- A lift cylinder pushes a boom up through a 35 mm pin. The pin sits in two 15 mm lugs whose inner faces are 130 mm apart.
- The cylinder's eye is 40 mm wide and must stay in the middle, with about 1 mm free on each side.
- Needed: something on the inside of each lug that guides the eye and helps the lug to carry the pin.
- Another cylinder runs lengthwise above; its underside is 42 mm over the pin's axis.
- Load: up to 100 kN at the eye when the relief valve opens, shared by both sides.
- Quantity: 300 a year.

Each side has (130 − 42) / 2 = 44 mm to fill between lug and eye, so a plain sleeve of that length locates the eye with 1 mm to spare on each side.

The sleeve also lengthens the pin's seat. The lug alone would see 50,000 / (35 × 15) = 95 MPa; lug and sleeve together offer 59 mm, or 24 MPa if they share evenly.

It is turned from S355 tube, 50 mm outside. The 7.5 mm wall is enough for a weld to the lug, and the cylinder above clears it by 17 mm. The 35 mm hole is bored in line with the lug after welding. Small chamfers at the mouths lead the pin in.

The part in build123d (millimetres):

```python
"""Lift boss."""

from functools import cache
from build123d import *

EYE_Y = 21
OUTER = (130, 160, 8)
BOOM_Y = OUTER[0] / 2
LUG_T = 15
BOSS_D = 50
LUG_OUT = BOOM_Y + LUG_T
LUG_PIN = (35, 2 * LUG_OUT)
ALONG_X = (0, 90, 0)


def drill_wall(places, diameter, wall):
    """Holes through one wall, each from its place on the skin inward."""
    with Locations(*places):
        Cylinder(diameter / 2, 2 * wall + 2, mode=Mode.SUBTRACT)


def boss(outside, bore, length, nipple=False):
    """A turned sleeve about its middle, with a lead-in at each mouth."""
    with BuildPart() as sleeve:
        Cylinder(outside / 2, length)
        Hole(bore / 2)
        chamfer(sleeve.edges().filter_by(GeomType.CIRCLE), 0.5)
        if nipple:
            drill_wall([Location((outside / 2, 0, 0), ALONG_X)], 6, (outside - bore) / 2)
    return sleeve.part


@cache
def make_lift_boss():
    return boss(BOSS_D, LUG_PIN[0], BOOM_Y - EYE_Y)


result = make_lift_boss()
```
